This piece hangs a drone's right boom from the wing, and slides off for packing. Datum: the 25 mm boom tube's axis, x aft from the front rotor, z up.

- Ground spars: 15.95 across at x 389.6, z 39.2; 9.95 at x 442.5, z 37. Both rise 1.3° outboard.
- Wing gap to fill: 46 wide, chord about 192, 12% thick.
- Boom fairing's opening: 250.4 x 42.4, round-ended, centred at x 412.
- Two tube caps, 18 long, at x 367 and 457, with M3 screws at y ±16.7. A 3 mm pin at x 367 leans 4° outboard.
- Plugs 27 behind the main spar: 30 x 10 inboard, 13 x 7 outboard. Wires run down to the boom.
- Each wing panel's 10 x 3 tongue, 28 ahead of the main spar, locked by an M3 screw.

The two rotors, 812 apart, lift up to 38 N each, and either may stop. -20 to 70 °C. 200 a year.

Wires must pass through an aerofoil that is also a bracket, so I make it hollow in sintered PA12. No other process here gives the wing slice, neck, plug seats and tube cradles in one piece without a mould.

A rotor alone loads the two spar bores, 53 apart, most: the front rotor puts 38 x 390 / 53 + 38 = 318 N on the main bore, and the rear rotor 38 x 422 / 53 = 303 on the rear bore, under 1 MPa on the nylon. Sintered holes are too rough for a sliding fit, so they are reamed to 16.05 and 10.05, with 0.1 of play, and masked from paint. Bores of 16 and 10 would be too tight for the cold: from 20 to -20 °C the nylon's main bore closes by 16 x 0.00011 x 40 = 0.07 and the carbon spar hardly shrinks, so with 0.05 of play it would grip by about 0.02 and the pylon wouldn't slide off. The extra 0.05 leaves at least 0.03 of play at -20 °C. The 53 between the bores shrinks by 0.23 as well, but the wing's ABS ribs draw the spars together nearly as much.

The neck is 250 x 42 where it enters the fairing, with walls of 2 there and at its sides; its slopes fore and aft thin to 0.9 and 0.8. The wing slice has 1.2. Two cradles, 90 apart, take the tube at up to 193 N each. A boss holds the leaning pin that clocks it.

The spars locate the panels, so the tongues' slot has 0.6 of play all round and flared mouths. Each lock screw's head stands in a well, which keeps the tongue from pulling out.

CAD program (CadQuery, mm):

```python
"""Pylon right."""

import math
import cadquery as cq

SIDES = (-1, 1)
SEAM = 0.08  # gap between the pylon and each wing panel
FIT = 0.3  # play of a tab, tube or wire in a hole that is cut or sintered
COLD = 0.05  # added to the reamed bores, since the nylon closes on the carbon spars in the cold
PLY = 3  # thickness of the wing panels' tongues
SPAR_X, SPAR_Z, INCIDENCE, DIHEDRAL = 548, 297, 3, 1.3
THICKNESS, CAMBER, EDGE = 0.12, 0.025, 1.05  # shares of the chord; half the trailing edge
BOOM_Y = 415
PYLON_WIDTH = 46
TIP_Y = 1050
PYLON_Y = (BOOM_Y - PYLON_WIDTH / 2, BOOM_Y + PYLON_WIDTH / 2)
INNER = ((70, -139, 309), (PYLON_Y[0], -70, 194), CAMBER)  # two stations of y, leading edge and chord; camber
OUTER = ((PYLON_Y[1], -67, 189), (TIP_Y, -24, 131), CAMBER)
MIDDLE = (INNER[1], OUTER[0], CAMBER)
MAIN_SPAR, REAR_SPAR = (0, 4), (53, 3.6)  # x and z
MAIN_D, REAR_D, TUBE_WALL = 14, 8, 1  # the tubes inside the centre wing's spars, and the spars' wall
DUCT = (27, 4.5)  # x and z of the wires' way between the spars
BOOM_PLUG = (30, 10)
WING_PLUG = (13, 7)
PLUG_LENGTH = 8
LOCK, LOCK_WIDTH, LOCK_REACH = (-28, 3), 10, 10  # tongues that the pylon's screws hold: x and z
PANEL_ENDS = (PYLON_Y[0] - SEAM, PYLON_Y[1] + SEAM)  # the faces of the inner and the outer panel at the pylon
LOCK_SCREWS = (PANEL_ENDS[0] + LOCK_REACH, PANEL_ENDS[1] - LOCK_REACH)
LOCK_PLAY, LOCK_FLARE, LOCK_WELL = 0.6, (0.8, 2), 5.9  # on all four sides of a tongue; the slot's lead-in and its depth; the well that the screw's head stands in
FRONT_X, BOOM_Z, BOOM_SLOPE, ROTOR_BASE = 158, 278, 1, 812
BOOM_TUBE = 25
PYLON_PIN_Z = 0.5 - BOOM_TUBE / 2  # its lower end lies under a clamp
MOTOR_CANT = 4  # all four rotors lean outboard, which adds to their yaw torque
PIN_D = 3
PIN_PLAY = 0.05
PYLON_PIN = 30
NECK, NECK_X = (250, 42), 412  # the pylon where it enters the fairing
CLAMP_X = (367, 457)
CLAMP_LENGTH = 18
CLAMP_SCREW_Y = 16.7
WING_AT = (
    cq.Location((SPAR_X, 0, SPAR_Z))
    * cq.Location((0, 0, 0), (1, 0, 0), DIHEDRAL)
    * cq.Location((0, 0, 0), (0, 1, 0), INCIDENCE)
)
BOOM_AT = cq.Location((FRONT_X, BOOM_Y, BOOM_Z)) * cq.Location((0, 0, 0), (0, 1, 0), BOOM_SLOPE)
CANT = cq.Location((0, 0, 0), (1, 0, 0), -MOTOR_CANT)  # turns a boom's tube with its mounts


def foil_point(lead, chord, s, way, camber, inset=0):
    """A point of a four-digit aerofoil's upper (way 1) or lower side, s squared of the way along the chord."""

    def outside(s):
        u = s * s
        half = 5 * THICKNESS * (0.2969 * s - 0.126 * u - 0.3516 * u**2 + 0.2843 * u**3 - 0.1036 * u**4)
        return cq.Vector(lead + u * chord, chord * (4 * camber * u * (1 - u) + way * half) + way * EDGE * u)

    along = (outside(s + 1e-4) - outside(s - 1e-4)).normalized()
    return outside(s) + cq.Vector(along.y, -along.x) * (way * inset)


def foil(lead, chord, camber=0, inset=0, upto=1):
    """An aerofoil, flat, inset from the outside and cut off at a share of its chord."""
    sides, steps = [], [math.sqrt(upto) * k / 10 for k in range(11)]
    for way in (1, -1):
        at = lambda s: foil_point(lead, chord, s, way, camber, inset)
        tangents = [(at(s + 1e-3) - at(s - 1e-3)) * (1 / 2e-3) for s in (steps[0], steps[-1])]
        sides.append(cq.Edge.makeSpline([at(s) for s in steps], tangents, parameters=steps, scale=False))
    end = cq.Edge.makeLine(sides[0].endPoint(), sides[1].endPoint())
    return cq.Wire.assembleEdges([sides[0], end, sides[1]])


def station(panel, y):
    """Leading edge and chord of a tapered panel at y."""
    (y0, lead0, chord0), (y1, lead1, chord1), _ = panel
    share = (y - y0) / (y1 - y0)
    return lead0 + share * (lead1 - lead0), chord0 + share * (chord1 - chord0)


def across(y):
    """The plane of a rib: its x is the panel's x, its y the panel's z."""
    return cq.Plane(origin=(0, y, 0), xDir=(1, 0, 0), normal=(0, -1, 0))


def panel_solid(panel, y0, y1, inset=0, upto=1):
    """A length of a panel, or of the room inside it."""
    ribs = [foil(*station(panel, y), panel[2], inset, upto).moved(cq.Location(across(y))) for y in (y0, y1)]
    return cq.Solid.makeLoft(ribs, True)


def block(xs, ys, zs):
    """A box between pairs of coordinates."""
    return cq.Solid.makeBox(*(abs(b - a) for a, b in (xs, ys, zs)), cq.Vector(min(xs), min(ys), min(zs)))


def rod(d, start, end):
    """A cylinder from one point to another."""
    run = cq.Vector(end) - cq.Vector(start)
    return cq.Solid.makeCylinder(d / 2, run.Length, cq.Vector(start), run)


def spanwise(d, at, y0, y1):
    """A cylinder along a panel's span through the point (x, z)."""
    return rod(d, (at[0], y0, at[1]), (at[0], y1, at[1]))


def pin_hole(x, top=BOOM_TUBE):
    """Across the boom tube from below."""
    return rod(PIN_D + PIN_PLAY, (x, 0, -BOOM_TUBE), (x, 0, top))


def lock_slot():
    """Through the pylon, in the wing's frame: play all round the tongues, a flared mouth at each end, and a well for each screw's head.."""
    (y0, y1), (flare, deep) = PYLON_Y, LOCK_FLARE
    sections = [
        cq.Workplane(across(y)).center(*LOCK).rect(LOCK_WIDTH + 2 * play, PLY + 2 * play).val()
        for y, play in (
            (y0 - deep, LOCK_PLAY + 2 * flare),
            (y0 + deep, LOCK_PLAY),
            (y1 - deep, LOCK_PLAY),
            (y1 + deep, LOCK_PLAY + 2 * flare),
        )
    ]
    wells = (
        cq.Workplane("XY", origin=(0, 0, LOCK[1] - PLY - 1))
        .pushPoints([(LOCK[0], y) for y in LOCK_SCREWS])
        .slot2D(2 * LOCK_PLAY + LOCK_WELL, LOCK_WELL)
        .extrude(30)
    )
    return wells.union(cq.Workplane(obj=cq.Solid.makeLoft(sections, True))).val()


def make_pylon_right():
    """A slice of the wing whose two reamed bores slide on the centre wing's spars, with a neck down to the boom tube. In the boom's frame."""
    wing, (y0, y1) = BOOM_AT.inverse * WING_AT, PYLON_Y
    lead, chord = station(MIDDLE, BOOM_Y)
    skirt, shoulder, wall, pin_top = 9.5, 17, 1.2, PYLON_PIN_Z + PYLON_PIN
    spars = ((MAIN_SPAR, MAIN_D + 2 * TUBE_WALL), (REAR_SPAR, REAR_D + 2 * TUBE_WALL))

    def neck(inset, upto, below):
        foot = cq.Workplane("XY").slot2D(NECK[0] - 2 * inset, NECK[1] - 2 * inset).val()
        head = cq.Workplane("XY").slot2D(upto * chord - 4 - 2 * inset, NECK[1] - 2 * inset).val()
        top = wing * cq.Location((lead + 2 + upto * chord / 2, BOOM_Y, 0))
        return cq.Solid.makeLoft(
            [
                foot.moved(cq.Location((NECK_X, 0, below))),
                foot.moved(cq.Location((NECK_X, 0, shoulder))),
                head.moved(top),
            ],
            True,
        )

    room = cq.Workplane(obj=panel_solid(MIDDLE, y0 + 1.5, y1 - 1.5, wall, 0.9).moved(wing))
    room = room.union(cq.Workplane(obj=neck(wall + 0.8, 0.92, skirt - 1)))
    for at, d in spars:
        room = room.cut(cq.Workplane(obj=spanwise(d + 3.6, at, y0, y1).moved(wing)))
    room = room.cut(
        cq.Workplane(obj=block((LOCK[0] - 7.5, LOCK[0] + 7.5), PYLON_Y, (LOCK[1] - 3.8, 30)).moved(wing))
    )
    for (wide, high), ys in ((BOOM_PLUG, (y0, y0 + 5)), (WING_PLUG, (y1 - 5, y1))):
        collar = block(
            (DUCT[0] - wide / 2 - 1.5, DUCT[0] + wide / 2 + 1.5),
            ys,
            (DUCT[1] - high / 2 - 1.5, DUCT[1] + high / 2 + 1.5),
        )
        room = room.cut(cq.Workplane(obj=collar.moved(wing)))

    pylon = (
        cq.Workplane(obj=panel_solid(MIDDLE, y0, y1).moved(wing))
        .union(cq.Workplane(obj=neck(0, 0.96, skirt)))
        .cut(room)
    )
    clamps = (
        cq.Workplane("XY")
        .pushPoints([(x, 0) for x in CLAMP_X])
        .box(CLAMP_LENGTH, NECK[1] - 1, 14, centered=(True, True, False))
    )
    pylon = pylon.union(clamps)
    boss = rod(8, (CLAMP_X[0], 0, 10), (CLAMP_X[0], 0, pin_top + 0.5))  # the boss of the pin that clocks the tube
    pylon = pylon.union(cq.Workplane(obj=boss.moved(CANT)))
    inserts = (
        cq.Workplane("XY")
        .pushPoints([(x, side * CLAMP_SCREW_Y) for x in CLAMP_X for side in SIDES])
        .circle(4 / 2)
        .extrude(7)
    )  # M3 inserts
    pylon = (
        pylon.cut(inserts)
        .cut(cq.Workplane(obj=rod(BOOM_TUBE + FIT, (0, 0, 0), (ROTOR_BASE, 0, 0))))
        .cut(cq.Workplane(obj=pin_hole(CLAMP_X[0], pin_top + 2).moved(CANT)))
    )
    for at, d in spars:
        pylon = pylon.cut(cq.Workplane(obj=spanwise(d + COLD, at, y0 - 1, y1 + 1).moved(wing)))
    pylon = pylon.cut(cq.Workplane(obj=lock_slot().moved(wing)))
    for size, y in ((BOOM_PLUG, y0), (WING_PLUG, y1)):
        plug = (
            cq.Workplane("XY", origin=(DUCT[0], y, DUCT[1]))
            .box(size[0] + FIT, 2 * (PLUG_LENGTH + 0.5), size[1] + FIT)
            .edges("|Y")
            .fillet(2)
        )
        pylon = pylon.cut(cq.Workplane(obj=plug.val().moved(wing)))
    return pylon


result = make_pylon_right()
```
